- A glowing band round the foot of each motor of a quadcopter, to help the pilot read its heading at dusk.
- Datum: the motor's axis on the pod's floor.
- Pod: seat 22.4 mm in diameter, rim at 1.8 high, outside diameter 25.
- Four lights shine up through the pod's floor at radius 8.4, at 48, 128, 232 and 312°.
- The motor's 13 mm base stands on this part. In its middle turns the shaft's end with a 3 mm clip, level with the base's underside; nothing may touch it. Its three M1.6 screws, on a 9 circle at 60, 180 and 300°, come from below, reach 2.7 above the pod's floor and need 1.5 of thread.
- Three 0.9 mm leads pass at radius 8.3, at 180°.
- The motor's bell, 20 in diameter, turns from 2.6 above its base upward.
- Load: 1 N of thrust and 12 mN m of torque.
- Four per aircraft, 400,000 a year.

Light enters from below and has to leave sideways, so floor and band are one moulding in milky, diffusing PC. The motor's screws clamp the floor under the motor, and no fixing of its own is needed. The screws allow at most 1.2 mm of floor; I use 1.0 mm, which leaves 1.7 mm of thread.

The lower part is 22.2 mm across and drops into the pod's seat. A flange then steps out to 25 mm over the rim, flush with the pod, and the visible band rises 3 mm above it. The band is about 1.9 mm thick, and its 21.1 mm bore leaves 0.55 mm round the turning bell.

The floor has a 4 mm hole in the middle, which keeps it clear of the shaft's clip, three 1.8 mm screw holes, a 4.4 x 2.2 mm slot for the leads and three 4 mm windows between the lights. All of them run along the axis, so the mould parts under the flange without slides.

The model, in CadQuery:

```python
"""Light ring."""

import math
import cadquery as cq

WALL = 1.2
POD_D = 25
POD_TOP = 80.5
RING_TOP = 83.5
POD_FLOOR = 78.7
MOTOR_Z = 79.7
MOTOR_PCD = 9
MOTOR_HOLES = (60, 180, 300)
POD_LIGHT_R = 8.4
LEAD_R = 8.3


def polar(r, degrees, x=0, y=0):
    return x + r * math.cos(math.radians(degrees)), y + r * math.sin(math.radians(degrees))


r, seat, floor, rim, top = POD_D / 2, POD_D / 2 - WALL - 0.2, MOTOR_Z - POD_FLOOR, POD_TOP - POD_FLOOR, RING_TOP - POD_FLOOR
ring = (
    cq.Workplane("XZ")
    .polyline([(2, 0), (seat - 0.3, 0), (seat, 0.3), (seat, rim), (r, rim), (r - 0.08, top - 0.3), (r - 0.35, top), (r - 1.9, top), (r - 1.95, rim + 1.1), (seat - 1.1, rim + 1.1), (seat - 1.15, floor), (2, floor)])
    .close()
    .revolve(360, (0, 0, 0), (0, 1, 0))
)
ring = (
    ring.copyWorkplane(cq.Workplane("XY"))
    .pushPoints([polar(MOTOR_PCD / 2, a) for a in MOTOR_HOLES])
    .circle(0.9)
    .pushPoints([(-LEAD_R, 0)])
    .slot2D(4.4, 2.2, 90)
    .pushPoints([polar(POD_LIGHT_R - 0.7, a) for a in (0, 88, 272)])  # windows between the lights
    .circle(2)
    .cutBlind(floor)
)

result = ring
```
